A desk robot's ribbed arm is made as two mirrored halves, and this half closes it over a nut and a turning claw. From the shoulder axis at the torso's side, the wrist lies 21.3 mm out and 41.3 mm down; the shoulder pin enters 4.6 mm, 7.6 mm across with 6.2 mm flats on its last 4.2 mm, and an M2.5 × 12 screw runs 10 mm into the arm, to a nut 5 mm across flats and 2 mm high that starts at 6.2 mm. The claw's 5.8 mm stem goes up 3.4 mm to a flange of 8.4 × 1.2 mm, over it a 7 mm foam washer is held at 1.4 mm, and 2 × 6 mm dowels in round holes of the other half cross the joint at (15.25, -6.4) and (21.3, -29.8); the claw carries 10 g, and 200 halves are needed a year.

Split along its middle plane, the arm opens every pocket to the joint face, so nut, claw and washer are simply laid in. I print the half in PLA with that face on the bed, which keeps it flat for gluing.

The arm is 14.4 mm across: a quarter bend of 21.3 mm radius, then 20 mm straight. Six ribs, 8 mm apart along it, bring it to 16 mm. The shoulder socket has flats 6.4 mm apart, so the pin can't turn in it.

At the wrist the bore is 6.1 mm. A 9 mm groove holds the flange, and a 7.3 mm seat behind it sets the foam's thickness. A glue trap, 0.8 mm wide and 0.6 mm deep, runs round three sides of this seat and keeps glue off the turning claw.

The lower dowel has a round hole of 2.1 mm. The upper one has a slot 0.6 mm longer than wide, so that small errors in spacing don't hold the halves apart.

The model, in FreeCAD:

```python
"""Arm half B."""

import math
import FreeCAD as App
import Part
from FreeCAD import Vector

play = 0.3
push_fit = 0.2
dowel_play = 0.1
lead = 0.4  # lead-in chamfer
shoulder_washer, small_washer, squeeze = (8, 12, 2), (4, 7, 2), 0.32
shoulder_gap, small_gap = (round(washer[2] * (1 - squeeze), 1) for washer in (shoulder_washer, small_washer))
wall = 1.6
arm_d, elbow_r, forearm_l = 14.4, 21.3, 20
arm_ribs, arm_rib_first, arm_rib_pitch, rib_r, rib_sunk = 6, 7, 8, 1, 0.2
shoulder_pin_d = 7.6
shoulder_pin_l = 7.6
shoulder_flats = 6.2
shoulder_flats_l = 4.2
shoulder_screw_l = 12
nut_wall = 1.6
shoulder_socket, shoulder_head_sunk = shoulder_pin_l - wall - shoulder_gap, 1
dowel_d, dowel_l, dowel_runs = 2, 6, (17, 42)  # ISO 2338, between the halves; places along the arm
trap_w, trap_depth, trap_land, washer_lead = 0.8, 0.6, 0.8, 0.6  # a groove catches the glue before the wrist
stem_d, stem_l, stem_flange_d, stem_flange_t = 5.8, 3.4, 8.4, 1.2
m25_hole = 2.9
m25_nut_size = (5, 2)
X, Y, Z = Vector(1, 0, 0), Vector(0, 1, 0), Vector(0, 0, 1)


def along_arm(run):
    """The centre and direction of the arm at that length from the shoulder."""
    turn = min(run / elbow_r, math.pi / 2)
    centre = Vector(elbow_r * math.sin(turn), 0, elbow_r * (math.cos(turn) - 1) - (run - turn * elbow_r))
    return centre, Vector(math.cos(turn), 0, -math.sin(turn))


def whole_arm():
    """A solid ribbed rod that leaves the shoulder along x and ends hanging, with the pin's socket and the claw's seat."""
    wrist = Vector(elbow_r, 0, -elbow_r - forearm_l)
    section = Part.Face(Part.Wire(Part.makeCircle(arm_d / 2, Vector(0, 0, 0), X)))
    elbow = section.revolve(Vector(0, 0, -elbow_r), Y, 90)
    forearm = Part.makeCylinder(arm_d / 2, forearm_l, wrist, Z)
    forearm = forearm.makeFillet(1, [e for e in forearm.Edges if e.CenterOfMass.z < wrist.z + 0.01])
    ribs = []
    for k in range(arm_ribs):
        centre, direction = along_arm(arm_rib_first + k * arm_rib_pitch)
        ribs.append(Part.makeTorus(arm_d / 2 - rib_sunk, rib_r, centre, direction))
    arm = elbow.fuse(forearm).multiFuse(ribs)

    # the pin bottoms here, which sets its washer's squeeze
    socket_r = (shoulder_pin_d + push_fit) / 2
    flats = shoulder_flats + push_fit
    socket = Part.makeCylinder(socket_r, shoulder_socket, Vector(0, 0, 0), X).common(
        Part.makeBox(shoulder_socket, arm_d, flats, Vector(0, -arm_d / 2, -flats / 2)))
    arm = arm.cut(socket)
    arm = arm.cut(Part.makeCylinder(socket_r, shoulder_socket - shoulder_flats_l + lead, Vector(0, 0, 0), X))
    arm = arm.cut(Part.makeCone(socket_r + lead, socket_r, lead, Vector(0, 0, 0), X))
    screw_l = shoulder_screw_l + shoulder_head_sunk - wall - shoulder_gap + 1
    arm = arm.cut(Part.makeCylinder(m25_hole / 2, screw_l, Vector(0, 0, 0), X))

    # the halves shut the nut in
    nut_r = (m25_nut_size[0] + play) / 2 / math.cos(math.pi / 6)
    corners = [Vector(shoulder_socket + nut_wall, nut_r * math.cos(k * math.pi / 3), nut_r * math.sin(k * math.pi / 3))
               for k in range(6)]
    nut = Part.Face(Part.makePolygon(corners + corners[:1]))
    arm = arm.cut(nut.extrude(X * (m25_nut_size[1] + play)))

    arm = arm.cut(Part.makeCylinder((stem_d + play) / 2, stem_l, wrist, Z))
    # groove for the claw's flange, and a seat for the washer behind it
    groove = wrist + Z * stem_l
    arm = arm.cut(Part.makeCylinder(stem_flange_d / 2 + play, stem_flange_t + play, groove, Z))
    arm = arm.cut(Part.makeCylinder((small_washer[1] + play) / 2, stem_flange_t + small_gap, groove, Z))
    seat_l = stem_l + stem_flange_t + small_gap
    # eases the washer into its seat
    start = wrist + Vector(-small_washer[1] / 2, 0, seat_l)
    corners = [start + Y * washer_lead, start + Z * washer_lead, start - Y * washer_lead, start - Z * washer_lead]
    ease = Part.Face(Part.makePolygon(corners + corners[:1]))
    arm = arm.cut(ease.extrude(X * small_washer[1]))

    # the glue trap, round three sides of the claw's seat
    width, height = stem_flange_d + 2 * (play + trap_land), seat_l + washer_lead
    trap = Part.makeBox(width + 2 * trap_w, 2 * trap_depth, height + trap_w,
                        wrist + Vector(-width / 2 - trap_w, -trap_depth, trap_land))
    trap = trap.cut(Part.makeBox(width, 2 * trap_depth, height, wrist + Vector(-width / 2, -trap_depth, trap_land)))
    return arm.cut(trap)


half = whole_arm().common(Part.makeBox(100, 50, 100, Vector(-50, 0, -75)))
upper, lower = (along_arm(run)[0] for run in dowel_runs)
dowel_depth = dowel_l / 2 + play
half = half.cut(Part.makeCylinder((dowel_d + dowel_play) / 2, dowel_depth, lower, Y))

# the upper dowel has a slot
slot_r = (dowel_d + push_fit) / 2
along = (lower - upper).normalize()
side = along.cross(Y) * slot_r
a, b = upper - along * play, upper + along * play
slot = Part.Face(Part.Wire([
    Part.LineSegment(a + side, b + side).toShape(),
    Part.Arc(b + side, b + along * slot_r, b - side).toShape(),
    Part.LineSegment(b - side, a - side).toShape(),
    Part.Arc(a - side, a - along * slot_r, a + side).toShape(),
]))
half = half.cut(slot.extrude(Y * dowel_depth))

result = half.removeSplitter()
Part.show(result)
```
